On top of a 5-inch quadcopter, one plate carries the battery, ties the posts together and holds the power plug. With the board stack's centre as datum and y rearward, it rests on tapped supports at (±14.6, −32), (±14.4, 28.1) and (±12.5, 76.2) mm, held by M3 × 6 screws that need 4 mm of thread; an XT60 plug rises from below at y = 83, its body 15.6 mm across the craft and 8.2 mm along it, with both corners of the left end cut back by 2.4 mm, its flange under the plate with M2.5 screws 20.5 mm apart. The battery weighs 240 g, presses down on the plate with 19 N at full throttle and is held by two 20 mm straps round the plate that must stay on either side of the middle supports; the yearly need is 1,000, for outdoor use.

M3 × 6 screws that need 4 mm of thread leave 2 mm for the plate. T700 carbon-fibre laminate of that thickness is light and stiff and is routed in one set-up with its holes. It conducts, so it gives no insulation round the battery plug: the plug's nylon body keeps the pins off the plate, and the soldered cups below need a coat of liquid electrical tape, since the leads leave them at right angles to the pins and no heat-shrink sleeve fits round them.

The sides form two waists, each longer than a 20 mm strap is wide. The front one is 15.5 to 16.5 mm from the centre line, the rear one 14.4 to 15.8 mm. Between them the plate swells to 18.5 mm round the middle screws, and these shoulders keep the straps apart.

The plug's opening follows its body with 0.15 mm play all round, cut corners included, so the plug fits only one way. Pulling the battery lead upward presses the flange against the plate. The tail ends just behind the plug, which leaves a weak strip only 1.15 mm wide there, 0.65 mm at the chamfered top. The M2.5 screws, not this strip, hold the plug. The straps bend round the lower edge, which is square, so their wear is to be checked.

CAD program (CadQuery, mm):

```python
"""Top plate."""

import cadquery as cq

TOP_T = 2
PLATE_CHAMFER = 0.5
M25_CLEAR = 2.7
M3_CLEAR = 3.2
MID_POST, REAR_POST = (14.4, 28.1), (12.5, 76.2)
CHEEK_SCREW_X = 14.6
CHEEK_HEAD = (CHEEK_SCREW_X, -32)
TOP_PLATE = [(6.5, -30, 2), (11, -36, 1.5), (18.6, -36, 1), (18.3, -25.5, 2), (16.5, -23, 2), (15.5, 19, 4), (18.5, 24, 4), (18.5, 31, 3),
             (15.8, 34.7, 3), (14.4, 67, 6), (16.6, 75.2, 5), (13.9, 85.6, 3), (9.8, 88.4, 3)]
PLUG_Y = 83
PLUG_SCREWS = 20.5
PLUG_W = 15.6
PLUG_D = 8.2
PLUG_KEY = 2.4
PLUG_R = 1.2
PLUG_PLAY = 0.15


def about_y(half):
    return half + [(-x, y, r) for x, y, r in reversed(half)]


def about_x(half):
    return half + [(x, -y) for x, y in reversed(half)]


def pair(*places):
    """Each place on the left and on the right."""
    return [(side * x, y) for x, y in places for side in (1, -1)]


PLUG_SECTION = about_x([(-PLUG_W / 2, PLUG_D / 2), (PLUG_W / 2 - PLUG_KEY, PLUG_D / 2), (PLUG_W / 2, PLUG_D / 2 - PLUG_KEY)])


def plate(half, thickness, holes):
    """A symmetric plate, chamfered round its upper edge; holes: {diameter: places}."""
    corners = about_y(half)
    part = cq.Workplane("XY").polyline([(x, y) for x, y, _ in corners]).close().extrude(thickness)
    for x, y, r in corners:
        part = part.edges(cq.selectors.NearestToPointSelector((x, y, thickness / 2))).fillet(r)
    part = part.faces(">Z").edges().chamfer(PLATE_CHAMFER)
    for d, places in holes.items():
        part = part.faces(">Z").workplane(origin=(0, 0, thickness)).pushPoints(places).hole(d)
    return part


holes = {M3_CLEAR: pair(CHEEK_HEAD, MID_POST, REAR_POST), M25_CLEAR: pair((PLUG_SCREWS / 2, PLUG_Y))}
plug = (
    cq.Workplane("XY", origin=(0, PLUG_Y, 0))
    .polyline(PLUG_SECTION)
    .close()
    .offset2D(PLUG_PLAY, "intersection")
    .extrude(TOP_T)
    .edges("|Z")
    .fillet(PLUG_R + PLUG_PLAY)
)

result = plate(TOP_PLATE, TOP_T, holes).cut(plug)
```
